Some users take a robot's control cabinet off its stand and hang it on a batten along a wall, which leaves room for the plugs in its back. Two of these lugs, 410 mm apart, then carry it on M6 screws. The cabinet weighs about 15 kg, so each lug bears some 75 N at rest and a few times that when the cabinet is handled roughly. Each is fixed to the outside of the back, which is 1.5 mm mild-steel sheet, and the screw's centre must lie 8 mm above the roof, so that the 10.5 mm head clears it. Nothing may stand more than 20 mm above the roof or more than 3 mm behind the back. People carry the cabinet by hand, so exposed corners mustn't be sharp. The yearly number is 6,000.

This is a flat tab with one hole, needed 6,000 times a year, so a compound die pierces and blanks it in one stroke. DC01 welds readily to the cabinet's sheet, and powder coating follows with the cabinet.

It measures 30 x 40 mm and is 2 mm thick. The lower 24 mm reaches down the back; the upper 16 mm stands above the roof. The sheet bends into the roof with an outer radius of 3 mm, so 21 mm lie on the back and give the weld its length. The hole is 6.6 mm wide, 8 mm from the top edge, which leaves 4.7 mm of steel over the screw.

The pressure on the hole is small. At 75 N the screw presses on it with 75 / (6 × 2) = 6 MPa, so several times the load from rough handling does no harm there.

Bending is what counts. The cabinet's weight acts some 90 mm in front of its back, which puts 75 × 90 = 6,750 N mm on each lug. On one batten alone a 2 mm lug is too weak: its section of 30 × 2² / 6 = 20 mm³ then bears up to 340 MPa at the roof, and DC01 yields at 280 MPa or less. So the cabinet hangs against two, and its hanging instructions call for the second batten, as thick as the first and packed out by the lug's 2 mm, behind the lowest 25 mm of the back. The screws, some 340 mm higher, then pull with only 20 N each. Over the 11 mm from screw to weld that gives 20 × 11 / 20 = 11 MPa, which leaves ample room for rough handling.

The upper corners are rounded to 10 mm because hands pass them. The lower ones lie against the cabinet and have only 1 mm.

The model, in build123d:

```python
"""Cabinet lug, drawn lying flat. The origin is the middle of the face that looks away from the cabinet, and y points up: the roof is at y = 4, the cabinet's back at z = 2."""

from types import SimpleNamespace as Sizes
from build123d import *

CLEAR = {3: 3.4, 4: 4.5, 5: 5.5, 6: 6.6, 8: 9, 10: 11, 12: 13.5}
DOWN = (Align.CENTER, Align.CENTER, Align.MAX)
CUT = Mode.SUBTRACT
HANGER = Sizes(w=30, h=40, t=2, out=16, x=205)  # lugs on the cabinet's back; 2 mm is enough because a second batten props the back's lower edge


def outline(points, plane=Plane.XZ):
    """A closed sketch. A third number chamfers that corner; a negative one rounds it."""
    with BuildSketch(plane) as sketch:
        Polygon(*[p[:2] for p in points], align=None)
        for x, y, size in (p for p in points if len(p) == 3):
            corner = sketch.vertices().sort_by_distance((x, y, 0))[0]
            if size > 0:
                chamfer(corner, size)
            else:
                fillet(corner, -size)
    return sketch.sketch


def holes(places, d, depth):
    """Holes that go down from each place."""
    with Locations(*places):
        Cylinder(d / 2, depth, align=DOWN, mode=CUT)


HANGER_OUTLINE = [(-HANGER.w / 2, -HANGER.h / 2, -1), (HANGER.w / 2, -HANGER.h / 2, -1), (HANGER.w / 2, HANGER.h / 2, -10), (-HANGER.w / 2, HANGER.h / 2, -10)]
HANGER_HOLE = (0, (HANGER.h - HANGER.out) / 2)

with BuildPart() as lug:
    extrude(outline(HANGER_OUTLINE, Plane.XY), HANGER.t, dir=(0, 0, 1))
    holes([(*HANGER_HOLE, HANGER.t)], CLEAR[6], HANGER.t)

result = lug.part
```
